This plate holds a drone's wing above its deck, one each side, 120 a year. x runs forward from midway between the rotors; heights are from the ground.

- Deck top: 136. M3 threads in blocks on it: x −113, −83, 77, 107, height 140.
- M3 threads at height 312.5: x −228.5, −126, −98, 32, 60, 89.5, 141.
- Floor, 1.52 thick, mid-height 291.7: screws at x −196, −116, −68, 2, 50, each between two 4 mm tabs centred 6.2 away; 10 mm tabs at −222, −146, 74.
- Upright bulkhead, 1.52 thick, at x −84: the same screw and tabs, centred at height 166.
- M4 clinch nut, 5.4 seat: x −60, height 159.
- The wing lies at 317. Aft of −170 a 1.52 roof covers the plate, flush with 317.
- A camera housing fills the deck behind x −121.

Each plate takes 105 N of lift. The electronics between the plates need cooling air.

Every interface lies in one plane, so this is a flat part: 1.9 mm 6061-T6 sheet, laser-cut and painted, with no bends and no tooling. The same blank serves both sides.

Two legs reach the deck. The front one is 40 mm wide at its foot and leans back to the spine. The rear foot runs from x −119 to −74.5, 2 mm clear of the camera housing. Above it the column narrows to 27 mm; 105 N over 27 x 1.9 mm is only 2 MPa of direct pull.

Slots 0.2 mm larger than the tabs locate floor and bulkhead and take the shear, so the screws only clamp. The top edge steps down by 1.52 mm aft of x −170 to bring the roof flush. Six windows of 9 x 11.5 mm and six slanted louvres let air through. The clinch nut's seat is drilled after cutting, because its fit matters more than that of the other holes.

CAD program (build123d, mm):

```python
"""Side plate. x as on the aircraft, y its height."""

import math
from build123d import *

PLATE = 1.52
SIDE_T = 1.9
BAR = 7.938
CLEAR = {2.5: 2.9, 3: 3.4, 4: 4.5}
DECK_Z, DECK_GAP = 113, 20
DECK_FLOOR = DECK_Z + PLATE
DECK_ROOF = DECK_FLOOR + DECK_GAP
DECK_TOP = DECK_ROOF + PLATE
SPINE_TOP = 317
SPINE_REAR = -234
AXIS_Z = 303
SPINE_CLAMP_H = 10.5
FLOOR_TOP = AXIS_Z - SPINE_CLAMP_H
FLOOR_MID = FLOOR_TOP - PLATE / 2
FLOOR_SCREWS = (-196, -116, -68, 2, 50)
TAB = 4
TAB_OFF = 6.2
BEAM_TAB = 10
UPPER_Z = 312.5
WINDOW, WINDOW_PITCH, WINDOW_AT, SIDE_HOLES = (9, 11.5), 14, (-33, 304), (51, 301, 288.7)
LOUVRES = [(-202, 43, 12), (-168, 29, 9), (-146, 24, 7), (-129, 23, 6), (-116, 22, 5), (-106, 20, 4)]  # rear end, length, slant
LOUVRE_TOP, LOUVRE_PITCH, LOUVRE_H = 285, 9.3, 5.5
NOTCHES = [(-142, -131), (-120, -90), (-72, -60), (-54, -45), (-39, -27), (-22, -12), (-8, 5)]
BULKHEAD_X = -84
BULKHEAD_Z = 166
FEET_X = (-98, 92)
FOOT_L = 40
FOOT_SIDE = 15
BEARERS_X = (46, -112)
BEARER_SCREW = 14
ROOF_FRONT = -170
CORNER_X = -224
CORNER_SCREW = 4.5
CAP_SCREWS = (89.5, 141)
KNOB_AT = (-60, 159)
CLINCH_HOLE = 5.4
NOSE_CLAMPS = (14, 74)
BOOM_CLAMPS = (-222, -146)
SIDES = (1, -1)
CUT = Mode.SUBTRACT


def outline(corners):
    """A face through corners (x, y) or (x, y, radius)."""
    ends = []
    for before, corner, after in zip([corners[-1], *corners], corners, [*corners[1:], corners[0]]):
        here = Vector(*corner[:2])
        back, on = (Vector(*before[:2]) - here).normalized(), (Vector(*after[:2]) - here).normalized()
        half, radius = math.radians(back.get_angle(on)) / 2, corner[2] if len(corner) > 2 else 0
        reach = radius / math.tan(half)
        ends.append((here + back * reach, here + (back + on).normalized() * (radius / math.sin(half) - radius), here + on * reach, radius))
    edges = []
    for (start, middle, end, radius), following in zip(ends, [*ends[1:], ends[0]]):
        edges += [Edge.make_three_point_arc(start, middle, end)] if radius else []
        edges.append(Edge.make_line(end, following[0]))
    face = Face(Wire(edges))
    return face if face.normal_at().Z > 0 else -face


BEAM_TABS = (*BOOM_CLAMPS, NOSE_CLAMPS[1])  # the floor's 10 mm tabs; x 14 needs none, as a floor screw's tabs lie beside it
UPPER_SCREWS = [CORNER_X - CORNER_SCREW, *(x + way * BEARER_SCREW for x in BEARERS_X for way in SIDES), *CAP_SCREWS]


def tab_slots(at, turn=0):
    """A screw hole between the slots for two tabs."""
    place = Pos(*at) * Rot(0, 0, turn)
    return [place * Face(Wire.make_circle(CLEAR[3] / 2)), *(place * Pos(way * TAB_OFF, 0) * Face.make_rect(TAB + 0.2, PLATE + 0.2) for way in SIDES)]


under, notch = 279, 284.5
notches = [c for x0, x1 in NOTCHES[2:] for c in ((x0, under), (x0, notch, 2.5), (x1, notch, 2.5), (x1, under))]
edge = [(SPINE_REAR, SPINE_TOP - PLATE), (ROOF_FRONT, SPINE_TOP - PLATE), (ROOF_FRONT, SPINE_TOP), (148, SPINE_TOP, 2), (150, 299, 4), (112, 282, 3), (90, 285, 5),
        (84, 282.5, 3), (63, 282.5, 2), (60, notch, 2), (33, notch, 3),
        (FEET_X[1] + FOOT_L / 2, 147, 10), (FEET_X[1] + FOOT_L / 2, DECK_TOP), (FEET_X[1] - FOOT_L / 2, DECK_TOP), (FEET_X[1] - FOOT_L / 2, 149, 10), (10, under, 4),  # front strut
        *reversed(notches), (-84, under, 3), (-84, 262, 10), (-63, 232, 40), (-63, 174, 5), (-49, 168, 8), (-49, 149, 8), (-72, 145, 4), (-74.5, DECK_TOP),
        (-119, DECK_TOP), (-119, 162, 3), (-90, 179.5, 2), (-90, 222.5, 75), (-153, 264, 190), (SPINE_REAR, 285.5, 3)]
with BuildPart() as part:
    with BuildSketch():
        add(outline(edge))
        for k, (x, length, slant) in enumerate(LOUVRES):
            top = LOUVRE_TOP - k * LOUVRE_PITCH
            add(outline([(x - 2, top, 1), (x + length, top, 2), (x + length + slant, top - LOUVRE_H, 0.8), (x + slant, top - LOUVRE_H, 2)]), mode=CUT)
        for x0, x1 in NOTCHES[:2]:
            add(outline([(x0, LOUVRE_TOP, 1), (x1, LOUVRE_TOP, 1), (x1, under, 1), (x0 + 5, under, 1)]), mode=CUT)
        add(outline([(-113, 158, 2), (-98, 167, 2), (-90.5, 156, 2), (-90.5, 144.5, 2), (-113, 144.5, 2)]), mode=CUT)
        add(outline([(85, 290.5, 2), (85, 296, 2), (92.5, 302.5, 2), (126, 302.5, 1), (111.5, 290.5, 3)]), mode=CUT)
        add(outline([(25, 270, 2), (33, 270, 2), (62, 216, 2), (51, 216, 2)]), mode=CUT)
        add(outline([(55, 208, 2), (67, 208, 2), (97, 153, 2), (81, 153, 2)]), mode=CUT)
        with Locations(WINDOW_AT), GridLocations(WINDOW_PITCH, 0, 6, 1):
            RectangleRounded(*WINDOW, 1, mode=CUT)
        for x in FLOOR_SCREWS:
            add(tab_slots((x, FLOOR_MID)), mode=CUT)
        add(tab_slots((BULKHEAD_X, BULKHEAD_Z), 90), mode=CUT)
        with Locations(*((x, FLOOR_MID) for x in BEAM_TABS)):
            Rectangle(BEAM_TAB + 0.2, PLATE + 0.2, mode=CUT)
        with Locations(*((x, UPPER_Z) for x in UPPER_SCREWS), *((x + way * FOOT_SIDE, DECK_TOP + BAR / 2) for x in FEET_X for way in SIDES)):
            Circle(CLEAR[3] / 2, mode=CUT)
        with Locations(*((WINDOW_AT[0] + way * SIDE_HOLES[0], SIDE_HOLES[1]) for way in SIDES)):
            Circle(1, mode=CUT)
        with Locations(*((WINDOW_AT[0] + way * SIDE_HOLES[0], SIDE_HOLES[2]) for way in SIDES)):
            SlotOverall(4, 1.8, mode=CUT)
        with Locations(KNOB_AT):
            Circle(CLINCH_HOLE / 2, mode=CUT)  # seat of an M4 clinch nut
    extrude(amount=SIDE_T)

result = part.part
```
